Design the piece that joins a wheel's bearing housing to a patrol robot's steel frame; 240 are needed a year. Take the axle's centre as datum. The frame rail is a 30 mm square tube whose underside is 55 mm above it, and the piece is welded to the rail's outer face. From inside, the housing brings an 86 mm flange with four M6 screws on a 75 mm circle, at top, bottom and sides. Its 60 mm barrel passes outward. Four M5 cap screws, with heads 8.5 mm wide and 5 mm high, sit on the flange's outer face on a 70 mm circle at 45°. The wheel's middle is 80 mm outside that face and the ground 125 mm below the axle. The wheel brings 255 N upward and 180 N sideways at the ground, three times that in shocks. The tyre begins 40 mm out.

The piece hangs from the rail and bends outward, so thickness matters most. I use 8 mm S235, which welds to the rail and gives M6 threads 8 mm of hold. At the upper screw the width left is 98 mm. The moment there is 255 N x 80 mm + 180 N x 162 mm = 50 N m, or 48 MPa, and about 143 MPa in a shock. Lower down the hole and notches leave less width, but there the housing's flange is screwed to the plate and stiffens it.

Laser cutting makes the whole outline, and only the four M6 holes are tapped. The centre hole is 60.5 mm, an easy fit on the barrel. Four 11 mm notches run out from it at 45°, so the M5 heads sink into the thickness and can be reached from outside. The plate is 104 mm wide and overlaps the rail by 22 mm, which leaves a ledge for the top weld. The lower corners are cut off.

CAD program (build123d, mm):

```python
"""Drive plate. x is up. The notches leave room for the heads of the M5 cap screws on the housing's flange."""

import math
from build123d import *

TUBE = 30
RAIL_Z = 195
TYRE_D = 250
AXLE_Z = TYRE_D / 2
DRIVE_PLATE_T, DRIVE_PLATE_W = 8, 104
BARREL_D = 60
HOUSING_PCD = 75
DRIVE_PCD = 70
Z = Vector(0, 0, 1)
UP = (Align.CENTER, Align.CENTER, Align.MIN)


def sin(angle):
    return math.sin(math.radians(angle))


def cos(angle):
    return math.cos(math.radians(angle))


def at(origin, z=Z, x=None):
    """The place whose z axis points along z."""
    return Plane(origin, x_dir=x, z_dir=z).location


def ring_of(diameter, start=45):
    """Four points on a bolt circle."""
    return [(diameter / 2 * cos(start + 90 * k), diameter / 2 * sin(start + 90 * k)) for k in range(4)]


def boss(places, d, length, mode=Mode.ADD):
    """A cylinder along z of each place."""
    with Locations(*places):
        Cylinder(d / 2, length, align=UP, mode=mode)


def drill(points, along, d, depth):
    boss([at(p, along) for p in points], d, depth, Mode.SUBTRACT)


def outline(points, radius=0):
    """A polygon with rounded corners, as a sketch on XY."""
    with BuildSketch() as sketch:
        with BuildLine():
            Polyline(*points, close=True)
        make_face()
        if radius:
            fillet(sketch.vertices(), radius)
    return sketch.sketch


def prism(sketch, plane, length, mode=Mode.ADD):
    extrude(plane * sketch, length, dir=plane.z_dir, mode=mode)


def slot_sketch(length, width):
    with BuildSketch() as sketch:
        SlotOverall(length, width)
    return sketch.sketch


half, top, low = DRIVE_PLATE_W / 2, RAIL_Z + TUBE / 2 - 8 - AXLE_Z, -48
with BuildPart() as plate:
    prism(outline([(top, -half), (top, half), (-24, half), (low, 28), (low, -28), (-24, -half)], 4), Plane.XY, DRIVE_PLATE_T)
    drill([(0, 0)], Z, BARREL_D + 0.5, DRIVE_PLATE_T)
    for angle in (45, 135):
        prism(Rot(0, 0, angle) * slot_sketch(DRIVE_PCD + 11, 11), Plane.XY, DRIVE_PLATE_T, Mode.SUBTRACT)
    drill(ring_of(HOUSING_PCD, 0), Z, 6, DRIVE_PLATE_T)

result = plate.part
```
